Inside a water cannon's nozzle, a baffle has to stand in the middle of the mouth. The stem that carries it is the part wanted here.

- Behind it, at 0, is the front face of a spoked disc, 16 thick, with an M10 × 30 screw through its centre.
- In front, at 176, is the back of the baffle, 26 thick and also held by a central M10 screw, 40 long.
- Pull along the axis: 2.6 kN at 8 bar.
- Side load at the baffle from uneven flow: 100 N. The ring gap round the baffle is 4.4 mm, and the baffle may move 0.5 mm at most.
- 40 L/s flow past in a 64 mm bore, and the stem should block no more than a tenth of it.
- Fresh or dirty water, left to dry inside.
- 60 a year.

Stiffness decides the diameter. The side load can act as far out as the baffle's front face, 176 + 26 = 202 from the disc. Held at one end, and with the baffle counted as more stem, an 18 mm steel stem bends 100 × 202³ / (3 × 193,000 × 5,150) = 0.28 mm there. At 12 mm it would bend 1.4 mm, more than the baffle may move. The 18 mm stem covers 8% of the bore.

The pull is minor: with the thread taken out, the section sees 2,600 / 176 = 15 MPa.

I use stainless 303, since the stem stays wet and is hard to inspect. Bright bar already has the right diameter and surface, so the ends are only faced, chamfered by 0.5 mm and tapped, and the piece is passivated. Each M10 thread is 17 deep, which takes 14 mm of screw with room to spare. Both ends are alike, so it cannot be fitted the wrong way round.

The part in CadQuery (millimetres):

```python
"""Baffle stem. Its middle lies on z = 0: the disc's front face, 0 in the brief, is at z = -88, and the baffle's back at z = 88."""

from math import radians, tan
import cadquery as cq

THREAD = 10
PITCH = 1.5
TAP_DRILL = 8.5

SPIDER_Z = 42
SPIDER_T = 16
BAFFLE_Z = 234
STEM_L = BAFFLE_Z - SPIDER_Z - SPIDER_T
STEM_D = 18
TAP_DEPTH = 17

top = STEM_L / 2
thread_end = top - TAP_DEPTH
drill_end = thread_end - 3 * PITCH
drill_tip = drill_end - TAP_DRILL / 2 / tan(radians(59))

# The room that one blind tapped hole takes
end_tap = (
    cq.Workplane("XZ")
    .polyline([
        (0, top + 1),
        (THREAD / 2, top + 1),
        (THREAD / 2, thread_end),
        (TAP_DRILL / 2, thread_end),
        (TAP_DRILL / 2, drill_end),
        (0, drill_tip),
    ])
    .close()
    .revolve(360, (0, 0, 0), (0, 1, 0))
)

result = (
    cq.Workplane("XY")
    .circle(STEM_D / 2)
    .extrude(STEM_L / 2, both=True)
    .faces("<Z or >Z")
    .edges()
    .chamfer(0.5)
    .cut(end_tap)
    .cut(end_tap.mirror("XY"))
)
```
